- What it does: joins one leg of a lifting arch to a pedestal on the frame of an underwater trencher, so that the arch can be taken off.
- Datum: x = 0 over the side pipe, positive outboard; y = 0 at the leg's trailing face.
- The leg is a welded 5083 box of 6 mm plate. It covers x = −102 to 22 and y = 0 to 120.
- The pedestal's top is flat, x = −120 to 90 and y = −42 to 195. It has M16 threads at (−90, 150) and (−45, 150), and an 80 mm flood hole at (−38, 60).
- A hinge knuckle, 30 mm in diameter and 55 mm long, is to be carried at x = −25. Its axis runs along x, at y = −15, 15 mm above the pedestal. The pedestal's own two knuckles, of the same size, stand in line with it at x = −82 and 32.
- Worst load: 4 kN upward, in a jerked lift.
- The leg must fill and empty freely through its foot.
- 16 a year.

The knuckle and its pin hold the trailing edge, and two bolts hold the other, so the foot is a plain plate between them. I take 20 mm 5083, which welds to the leg without softening. At that thickness the edge also backs the knuckle, which touches it 15 mm up.

The plate is 160 x 195 mm. It overhangs the leg by 13 mm inboard and 23 mm outboard for the weld, and runs 75 mm past the leg to carry the bolts. These sit 30 mm from the leg's face, so a socket fits past the bead. At the trailing edge there is no ledge for a fillet: the leg stands flush with the plate, and the pedestal's knuckles touch that edge, with only 0.9 mm of room at the seam. So the leg's 6 mm plate is bevelled there, welded through and dressed flush before the knuckle goes on.

The 80 mm hole repeats the pedestal's, and the leg floods and drains straight through both. It lies wholly inside the box, so it takes no footing from the welds.

The outline is laser-cut and tumbled. The 17.5 mm bolt holes are drilled after welding, when the leg has finished moving. One plate, turned over, serves both sides.

The part in build123d (millimetres):

```python
"""Arch foot."""

from build123d import *

HEAVY = 20
PIPE_X = 610
ARCH_HALF = 632
ARCH_BOX = 120
FOOT_IN, FOOT_OUT, FOOT_LENGTH = 495, 655, 195
FOOT_BOLTS, FOOT_BOLT_Y = (520, 565), 150
FLOOD_D = 80
FOOT_HOLES = [Pos(x - PIPE_X, FOOT_BOLT_Y) for x in FOOT_BOLTS]
FLOOD_HOLE = Pos(ARCH_HALF - ARCH_BOX / 2 - PIPE_X, ARCH_BOX / 2)

with BuildPart() as part:
    with BuildSketch() as plan:
        with Locations((FOOT_IN - PIPE_X, 0)):
            Rectangle(FOOT_OUT - FOOT_IN, FOOT_LENGTH, align=Align.MIN)
        fillet(plan.vertices(), 8)
        with Locations(*FOOT_HOLES):
            Circle(17.5 / 2, mode=Mode.SUBTRACT)
        with Locations(FLOOD_HOLE):
            Circle(FLOOD_D / 2, mode=Mode.SUBTRACT)
    extrude(amount=HEAVY / 2, both=True)

result = part.part
```
